A 3 kW servo motor needs a rear housing, sealed to IP65, 30,000 a year; sizes are in mm from its front face and the shaft axis, angles anticlockwise from the right seen from behind. Its front clamps an eight-sided core, 172 across flats under a 0.4 sealing skin that laps the housing by 4, by four M6 screws (R85, from 22.5°) and three 6 mm pins (R86; 157.5°, 247.5°, 337.5°); behind sit a bearing carrier at 36 (72 spigot, four M5 at R42 from 0°, 1670 N radial) and a cap at 54 (eight M4, R84, from 22.5°). On top go an M8 eyebolt with a 13 shank and, 30 back and 104.5 up, a power connector (31.75 barrel, M3 on a 31.75 square, 35 × 2 O-ring), while a 20 × 9 plug header passes through at R61.2, 45°, its 30 × 12 foot ending at 27.3. A thermistor's lead passes at R72.6, 180°, in a grommet for a 6.5 hole in a 5 wall, and the connector's earth lead needs an M4 screw inside the housing; sections over 12 can't be pressure cast here.

The M8 eyebolt needs a solid lug with 14 mm of thread, too heavy for pressure casting, so the housing is A356 from a gravity die, then machined.

The die parts 30 mm behind the front face, across the middle of the connector block, so both halves draw off it; a slide cores the lead way from above.

A 5 mm bulkhead starts at 28 mm, just behind the header's foot. Its window is 22 × 13 mm: the 20 × 9 mm header passes, but the 30 mm foot can't, so pulling the plug doesn't lift the header off the winding. An 82 mm hub leaves about 5 mm of wall round the carrier's spigot, and four ribs tie it to the corners that hold the M6 screws.

The pin holes are reamed to 5.98 mm for a press fit. The M6 threads are 20 mm deep, over three diameters, because they are in aluminium.

The O-ring's seat is 1.55 mm deep, which squeezes the 2 mm cord by 22% when the connector's flange is down on solid metal.

The model, in FreeCAD:

```python
"""Rear housing. z runs to the rear along the shaft from the motor's mounting face, so this housing's front face is at z = 110; y is up."""

import FreeCAD as App
import Part
from FreeCAD import Vector
from math import cos, degrees, hypot, pi, radians, sin, sqrt, tan

STOCK = 1.2
DRAFT_OUT = 1
DRAFT_IN = 2
WALL, RIB, BOSS_R, SMALL_BOSS_R, CAST_R = 5, 4, 7, 5.5, 2
LEAD_IN = 0.5
TAP_DRILL = {2: 1.6, 3: 2.5, 4: 3.3, 5: 4.2, 6: 5, 8: 6.8}
RUN_OUT = {3: 2, 4: 2, 6: 3, 8: 2}  # drilled below a blind thread
DRILL_POINT = 140
TIE_R = 85
TIE_ANGLE = 22.5
TIE_SIZE = 6
TIE_THREAD = 20
PIN_R = 86
PIN_ANGLES = (157.5, 247.5, 337.5)
PIN_D = 6
PIN_GRIP = 0.02
PIN_HOLE = 9
EYE_TAP, EYE_MOUTH, LUG_ROOT, LUG_FOOT = 8, 9, 30, 56
EYE_DEPTH = 14
REAR_EYE, REAR_LUG_X, REAR_LUG_Z, REAR_LUG_R = (52, 138.5), 60, (125, 146.5), (10, 6)
CORE_END = 110
PARTING_Z = 140
REAR_END = 164
CORE_AF, SKIN, BODY_R = 172, 0.4, 2
SKIN_LAP, SKIN_BEAD = 4, 1.2  # the core's elastic skin runs on as a bead in a rebate of this housing, and takes up its 0.07 of growth
REAR_AF, REAR_STEP = 173.8, 0.9
LANE_R = 55.5
LANE_PITCH = 5.7
STAR_LANE = 3
HEADER_ANGLE = 45
HEADER_WINDOW = (22, 13)
SENSED_TOOTH = 180
SLEEVE_D = 72
SUPPORT_D = 96
SUPPORT_Z = 146
SUPPORT_SCREW_R = 42
BULKHEAD_Z, REAR_HUB_D, REAR_HUB_Z = 138, 82, 132
EARTH_AT = (-45, 47)
EARTH_Z = 149
VENT_R, VENT_ANGLES, VENT_D = 62, (70, 310), 6.5
BLOCK, BLOCK_R, BLOCK_TOP, BLEND = 44, 4.5, 104.5, 1.5
BLOCK_BORE, BLOCK_CORE_END = 30.5, 54
SOCKET_SCREWS = 31.75
BARREL_BORE = (32.5, 10)  # milled for the socket's rear barrel
GASKET_SEAT = (40, 1.55)
CAP_SCREW_R = 84
CAP_RIM = 4.5
CAP_BOSS_R = 7.5
SKIN_AF = CORE_AF + 2 * SKIN
LANES = [LANE_R + k * LANE_PITCH for k in range(4)]


def polar(r, angle):
    return r * cos(radians(angle)), r * sin(radians(angle))


def ring_of(r, count, first=0):
    return [polar(r, first + 360 * k / count) for k in range(count)]


def slope(angle):
    return tan(radians(angle))


def octagon(flats, r=BODY_R):
    return [(x, y, r) for x, y in ring_of(flats / 2 / cos(pi / 8), 8, 22.5)]


TIES = ring_of(TIE_R, 4, TIE_ANGLE)
PINS = [polar(PIN_R, a) for a in PIN_ANGLES]
SUPPORT_SCREWS = ring_of(SUPPORT_SCREW_R, 4)
CAP_SCREWS = ring_of(CAP_SCREW_R, 8, TIE_ANGLE)
SENSOR_WAY = polar(LANES[STAR_LANE], SENSED_TOOTH)
VENTS = [SENSOR_WAY, *[polar(VENT_R, a) for a in VENT_ANGLES]]
SOCKET_HOLES = [(sx * SOCKET_SCREWS / 2, sy * SOCKET_SCREWS / 2) for sx, sy in ((1, 1), (-1, 1), (-1, -1), (1, -1))]


def outline(corners):
    """An anticlockwise profile through corners (x, y) or (x, y, radius): points, each with the centre of the arc that follows it, or None before a line."""
    if sum(a[0] * b[1] - b[0] * a[1] for a, b in zip(corners, [*corners[1:], corners[0]])) < 0:
        corners = corners[::-1]
    points = [Vector(c[0], c[1], 0) for c in corners]
    profile = []
    for k, corner in enumerate(corners):
        at = points[k]
        if len(corner) > 2 and corner[2]:
            radius = corner[2]
            into = (at - points[k - 1]).normalize()
            out = (points[(k + 1) % len(points)] - at).normalize()
            reach = radius * tan(into.getAngle(out) / 2)
            centre = at + (out - into).normalize() * hypot(radius, reach)
            profile += [(at - into * reach, centre), (at + out * reach, None)]
        else:
            profile.append((at, None))
    return profile


def rectangle(x1, y1, x2, y2, r=0):
    return outline([(x1, y1, r), (x2, y1, r), (x2, y2, r), (x1, y2, r)])


def swung(profile, angle):
    """A profile turned about the axis."""
    turn = App.Rotation(Vector(0, 0, 1), angle)
    return [(turn.multVec(p), None if c is None else turn.multVec(c)) for p, c in profile]


def raised(profile, z):
    up = Vector(0, 0, z)
    return [(p + up, None if c is None else c + up) for p, c in profile]


def outward(p, q, centre, at):
    """The outward direction at one end of the piece of a profile from p to q."""
    if centre is None:
        return Vector(q.y - p.y, p.x - q.x, 0).normalize()
    side = 1 if (p - centre).cross(q - centre).z > 0 else -1
    return (at - centre).normalize() * side


def narrowed(profile, inset):
    """A profile with all its lines and arcs moved inward."""
    moved = []
    for (o, before), (p, centre), (q, _) in zip(profile[-1:] + profile[:-1], profile, profile[1:] + profile[:1]):
        a, b = outward(o, p, before, p), outward(p, q, centre, p)
        moved.append((p - (a + b) * (inset / (1 + a.dot(b))), centre))
    return moved


def face(profile):
    edges = []
    for (p, centre), (q, _) in zip(profile, profile[1:] + profile[:1]):
        if centre is None:
            edges.append(Part.makeLine(p, q))
        else:
            middle = centre + (p - centre + q - centre).normalize() * (p - centre).Length
            edges.append(Part.Arc(p, middle, q).toShape())
    return Part.Face(Part.Wire(edges))


def turned(*corners):
    """A round piece about z, through corners (radius, z)."""
    points = [Vector(r, 0, z) for r, z in corners]
    return Part.Face(Part.makePolygon(points + points[:1])).revolve(Vector(0, 0, 0), Vector(0, 0, 1), 360)


def upright(x, y, z):
    """A place on top of the motor, with its z pointing up and its y toward the shaft's end."""
    return App.Placement(Vector(x, y, z), App.Rotation(Vector(1, 0, 0), -90))


def placed(shape, place):
    return shape.transformed(place.toMatrix())


def drilled(*steps, point=True):
    """A stepped hole that runs down from z = 0 through (diameter, depth) pairs and ends in the drill's point."""
    d, depth = steps[-1]
    end = [(0, -depth - d / 2 / slope(DRILL_POINT / 2))] if point else [(0, -depth)]
    return turned((0, 0), *[(w / 2, -z) for w, z in steps], *end)


def drill_depth(size, depth):
    return depth + RUN_OUT[size]


def tapped(size, depth, mouth=None, through=False):
    """A countersunk tapped hole, its thread at the major diameter."""
    mouth = mouth or size + 0.4
    thread = [(mouth, 0), (size, (mouth - size) / 2), (size, depth)]
    return drilled(*thread, point=False) if through else drilled(*thread, (TAP_DRILL[size], depth), (TAP_DRILL[size], drill_depth(size, depth)))


def drafted(plan, foot, top, angle, edge=0):
    """A block on plan that narrows by its draft from z = foot to z = top, where its edge may be rounded."""
    low = raised(plan, foot)
    high = raised(narrowed(plan, abs(top - foot) * slope(angle)), top)
    faces = [face(low), face(high)]
    for k in range(len(plan)):
        (p, centre), q = low[k - 1], low[k][0]
        if centre is None:
            faces.append(Part.Face(Part.makePolygon([p, q, high[k][0], high[k - 1][0], p])))
        else:
            a, b = p - centre, q - centre
            faces.append(Part.makeLine(p, high[k - 1][0]).revolve(centre, a.cross(b), degrees(a.getAngle(b))))
    shell = Part.Shell(faces)
    if Part.Solid(shell).Orientation == "Reversed":  # the shell's faces look inward
        shell.reverse()
    block = Part.Solid(shell)
    if edge:
        block = block.makeFillet(edge, [e for e in block.Edges if all(abs(v.Z - top) < 1e-3 for v in e.Vertexes)])
    return block


def flipped(v):
    return Vector(v.x, -v.y, 0)


def round_boss(r, radius, blend_at, foot, onward=None):
    """The part of a profile that rounds a boss at (r, 0), from the centre of its blend on the +y side and the blend's far end."""
    boss = Vector(r, 0, 0)
    touch = boss + (blend_at - boss).normalize() * radius
    return [(flipped(foot), flipped(blend_at)), (flipped(touch), boss), (touch, blend_at), (foot, onward)]


def between_bosses(flats, blend, bosses):
    """An eight-sided opening, less the bosses {angle: (distance, radius)} that stand in its corners."""
    flat = flats / 2
    normal, along = Vector(cos(pi / 8), sin(pi / 8), 0), Vector(-sin(pi / 8), cos(pi / 8), 0)
    opening = []
    for angle in [22.5 + 45 * k for k in range(8)]:
        if angle in bosses:
            r, radius = bosses[angle]
            off = flat - blend - r * cos(pi / 8)
            blend_at = normal * (flat - blend) + along * (sqrt((radius + blend) ** 2 - off ** 2) - r * sin(pi / 8))
            corner = round_boss(r, radius, blend_at, blend_at + normal * blend)
        else:
            blend_at = Vector((flat - blend) / cos(pi / 8), 0, 0)
            corner = [(blend_at + flipped(normal) * blend, blend_at), (blend_at + normal * blend, None)]
        opening += swung(corner, angle)
    return opening


def rib(inner, outer, foot, first, last):
    """A drafted radial rib along x, with fillets to the floor at z = foot, whose top runs from z = first at its inner end to z = last."""
    root, high = RIB / 2 + 0.5, max(first, last) + 1
    flank = [(root + 2, foot - 1), (root + 2, foot), (root, foot, 1.6), (root - (high - foot) * slope(DRAFT_IN), high)]
    part = face(outline(flank + [(-y, *rest) for y, *rest in reversed(flank)])).extrude(Vector(0, 0, outer - inner))
    part = placed(part, App.Placement(Vector(inner, 0, 0), App.Rotation(Vector(1, 1, 1), 120)))
    side = [Vector(x, -root - 3, z) for x, z in ((inner, foot - 2), (outer, foot - 2), (outer, last), (inner, first))]
    return part.common(Part.Face(Part.makePolygon(side + side[:1])).extrude(Vector(0, 2 * root + 6, 0)))


def edges_at(part, z, within):
    """The edges that lie flat at z, no further than within from the axis."""
    return [e for e in part.Edges if all(abs(v.Z - z) < 1e-3 and v.X ** 2 + v.Y ** 2 < within ** 2 for v in e.Vertexes)]


PIN_REAM = PIN_D - PIN_GRIP
PIN_BORE = [(PIN_REAM + 2 * LEAD_IN, 0), (PIN_REAM, LEAD_IN), (PIN_REAM, PIN_HOLE), (PIN_D - 0.2, PIN_HOLE), (PIN_D - 0.2, PIN_HOLE + 1)]


def rebate(start, end):
    """A housing's body where it steps in under the skin's bead"""
    return drafted(outline(octagon(SKIN_AF - 2 * SKIN_BEAD)), start, end, DRAFT_OUT)


def coil_room():
    """The housing's opening toward the core, with room for the coils' ends."""
    bosses = {TIE_ANGLE + 90 * k: (TIE_R + 0.7, BOSS_R) for k in range(4)}
    bosses.update({a: (PIN_R, SMALL_BOSS_R) for a in PIN_ANGLES})
    return between_bosses(SKIN_AF - 2 * WALL, 2 * CAST_R, bosses)


REAR_EYE_PLACE = upright(REAR_EYE[0], REAR_AF / 2, REAR_EYE[1])
REAR_ROOM_AF = REAR_AF - 2 * REAR_STEP - 2 * (REAR_END - PARTING_Z) * slope(DRAFT_IN) - 2 * CAP_RIM
CAP_THREAD, SOCKET_THREAD = 10, 9


def block_core():
    """The way for the leads, through the socket block and the bulkhead."""
    depth = BLOCK_TOP + STOCK - BLOCK_CORE_END
    core = Part.makeCone(BLOCK_BORE / 2, BLOCK_BORE / 2 - depth * slope(DRAFT_IN), depth, Vector(0, BLOCK_TOP + STOCK, PARTING_Z), Vector(0, -1, 0))
    return core.makeFillet(3 * CAST_R, [e for e in core.Edges if abs(e.CenterOfMass.y - BLOCK_CORE_END) < 1e-3])


def rear_lug(flats, end, angle, lug_end):
    """Half of the rear lifting lug, blended into the flank that it stands on."""
    top, reach, way = REAR_AF / 2, REAR_LUG_X + 3 * BLEND, 1 if end > PARTING_Z else -1
    lug = drafted(rectangle(LUG_ROOT - 10, LUG_FOOT, REAR_LUG_X, top + 20), PARTING_Z, lug_end, DRAFT_OUT)
    lug = lug.makeFillet(REAR_LUG_R[way > 0], [e for e in lug.Edges if abs(e.CenterOfMass.z - lug_end) < 1e-3 and e.CenterOfMass.x > REAR_LUG_X - 1])
    lug = lug.fuse(drafted(swung(rectangle(40, -70, flats / 2, 70), 45), PARTING_Z, end, angle)).removeSplitter()
    # where the lug meets the flank
    root = [e for e in lug.Edges
            if abs(e.CenterOfMass.z - PARTING_Z) > 0.5 and e.CenterOfMass.x > LUG_ROOT and e.CenterOfMass.y > LUG_FOOT + 1
            and all(v.X < REAR_LUG_X + 1 and v.X + v.Y < flats * cos(pi / 4) + 1 for v in e.Vertexes)]
    lug = lug.makeFillet(BLEND, root)
    return lug.common(drafted(rectangle(LUG_ROOT, LUG_FOOT, reach, top), PARTING_Z, lug_end + way * 2 * BLEND, DRAFT_OUT))


def rear_half(flats, corner_r, end, angle, lug_end):
    """The outside of the rear housing from the parting to one end: body, socket block and lifting lug."""
    top, block, ahead = REAR_AF / 2, BLOCK / 2, 1 if end < PARTING_Z else -1
    lean = block * slope(DRAFT_OUT)
    plan = [(block, 0), (block - lean, ahead * block, BLOCK_R), (lean - block, ahead * block, BLOCK_R), (-block, 0)]
    socket = face(outline(plan)).extrude(Vector(0, 0, BLOCK_TOP + STOCK - top + 3))
    half = drafted(outline(octagon(flats, corner_r)), PARTING_Z, end, angle)
    half = half.fuse(placed(socket, upright(0, top - 3, PARTING_Z))).removeSplitter()
    # where the block meets the body
    root = [e for e in half.Edges
            if abs(e.CenterOfMass.z - PARTING_Z) > 1
            and all(abs(v.X) < block + 1 and abs(v.Y - top) < 2 for v in e.Vertexes)]
    half = half.makeFillet(BLEND, root)
    return half.fuse(rear_lug(flats, end, angle, lug_end)).removeSplitter()


def hub_plan():
    """The hub for the support ring, with its screw bosses."""
    hub, blend = REAR_HUB_D / 2, 2 * CAST_R
    x = ((hub + blend) ** 2 + SUPPORT_SCREW_R ** 2 - (SMALL_BOSS_R + blend) ** 2) / (2 * SUPPORT_SCREW_R)
    blend_at = Vector(x, sqrt((hub + blend) ** 2 - x ** 2), 0)
    boss = round_boss(SUPPORT_SCREW_R, SMALL_BOSS_R, blend_at, blend_at * (hub / (hub + blend)), Vector(0, 0, 0))
    return [piece for k in range(4) for piece in swung(boss, 90 * k)]


def rear_casting():
    """The rear housing as it leaves the die, which parts across the middle of the socket block."""
    front, rear, back = CORE_END - STOCK, REAR_END + STOCK, BULKHEAD_Z + WALL
    hub = REAR_HUB_D / 2
    casting = rear_half(REAR_AF, BODY_R, CORE_END + SKIN_LAP, DRAFT_OUT, REAR_LUG_Z[0])
    casting = casting.fuse(rebate(CORE_END + SKIN_LAP, front))
    casting = casting.fuse(rear_half(REAR_AF - 2 * REAR_STEP, 4, rear, DRAFT_IN, REAR_LUG_Z[1])).removeSplitter()
    # rooms before and behind the bulkhead
    cap_bosses = {TIE_ANGLE + 45 * k: (CAP_SCREW_R, CAP_BOSS_R) for k in range(8)}
    casting = casting.cut(drafted(coil_room(), front, BULKHEAD_Z, DRAFT_IN, CAST_R))
    casting = casting.cut(drafted(between_bosses(REAR_ROOM_AF, 2 * CAST_R, cap_bosses), rear, back, DRAFT_IN, CAST_R))
    # hub for the support ring, its screw bosses, ribs and the earth boss
    plan = hub_plan()
    height = EARTH_Z + STOCK - back
    earth = Part.makeCone(SMALL_BOSS_R, SMALL_BOSS_R - height * slope(2 * DRAFT_IN), height, Vector(*EARTH_AT, back))
    casting = casting.fuse([drafted(plan, BULKHEAD_Z, REAR_HUB_Z, DRAFT_IN), drafted(plan, back, SUPPORT_Z + STOCK, DRAFT_IN), earth]).removeSplitter()
    casting = casting.makeFillet(1.5, edges_at(casting, BULKHEAD_Z, 2 * hub - 7) + edges_at(casting, back, 2 * hub - 7))
    spoke = rib(hub - 2, TIE_R + 3, back, SUPPORT_Z - 1.2, SUPPORT_Z + 2)
    casting = casting.fuse([spoke.rotated(Vector(0, 0, 0), Vector(0, 0, 1), TIE_ANGLE + 90 * k) for k in range(4)]).removeSplitter()
    # cored holes
    casting = casting.cut(block_core())
    length, width = HEADER_WINDOW
    window = swung(rectangle(LANES[1] - length / 2, -width / 2, LANES[1] + length / 2, width / 2, CAST_R), HEADER_ANGLE)  # for the winding's header
    for z in (BULKHEAD_Z, back):
        casting = casting.cut(drafted(window, PARTING_Z, z, -2 * DRAFT_IN))
    # the casting is screwed down through these for milling; the thermistor's lead passes one
    vent = drilled((VENT_D + 0.4, 0), (VENT_D, back - PARTING_Z), (VENT_D + 0.4, WALL), point=False)
    return casting.cut([vent.translated(Vector(x, y, back)) for x, y in VENTS])


bore = SLEEVE_D / 2
# faces for the stack, the cap and the power socket
housing = rear_casting().common(Part.makeBox(200, 100 + BLOCK_TOP, REAR_END - CORE_END, Vector(-100, -100, CORE_END)))
# seat for the support ring, and the earth's spot face
housing = housing.cut(turned((0, REAR_HUB_Z - 1), (bore, REAR_HUB_Z - 1), (bore, SUPPORT_Z - LEAD_IN), (bore + LEAD_IN, SUPPORT_Z),
                             (SUPPORT_D / 2 + 1, SUPPORT_Z), (SUPPORT_D / 2 + 1, REAR_END), (0, REAR_END)))
housing = housing.cut(Part.makeCylinder(SMALL_BOSS_R + 1, 2, Vector(*EARTH_AT, EARTH_Z)))
# holes from the front
over = App.Rotation(Vector(1, 0, 0), 180)
holes = [placed(tapped(TIE_SIZE, TIE_THREAD), App.Placement(Vector(x, y, CORE_END), over)) for x, y in TIES]
holes += [placed(drilled(*PIN_BORE), App.Placement(Vector(x, y, CORE_END), over)) for x, y in PINS]
housing = housing.cut(holes)
# holes from the rear
holes = [tapped(5, SUPPORT_Z - REAR_HUB_Z, through=True).translated(Vector(x, y, SUPPORT_Z)) for x, y in SUPPORT_SCREWS]
holes.append(tapped(4, EARTH_Z - BULKHEAD_Z, through=True).translated(Vector(*EARTH_AT, EARTH_Z)))
holes += [tapped(4, CAP_THREAD).translated(Vector(x, y, REAR_END)) for x, y in CAP_SCREWS]
housing = housing.cut(holes)
# bore for the socket's barrel and seat of its gasket
barrel = drilled((GASKET_SEAT[0], 0), GASKET_SEAT, (BARREL_BORE[0], GASKET_SEAT[1]), BARREL_BORE, point=False)
housing = housing.cut(placed(barrel, upright(0, BLOCK_TOP, PARTING_Z)))
# holes from above
holes = [placed(tapped(3, SOCKET_THREAD), upright(x, BLOCK_TOP, PARTING_Z + z)) for x, z in SOCKET_HOLES]
holes.append(placed(tapped(EYE_TAP, EYE_DEPTH, EYE_MOUTH), REAR_EYE_PLACE))
housing = housing.cut(holes)

result = housing
Part.show(result)
```
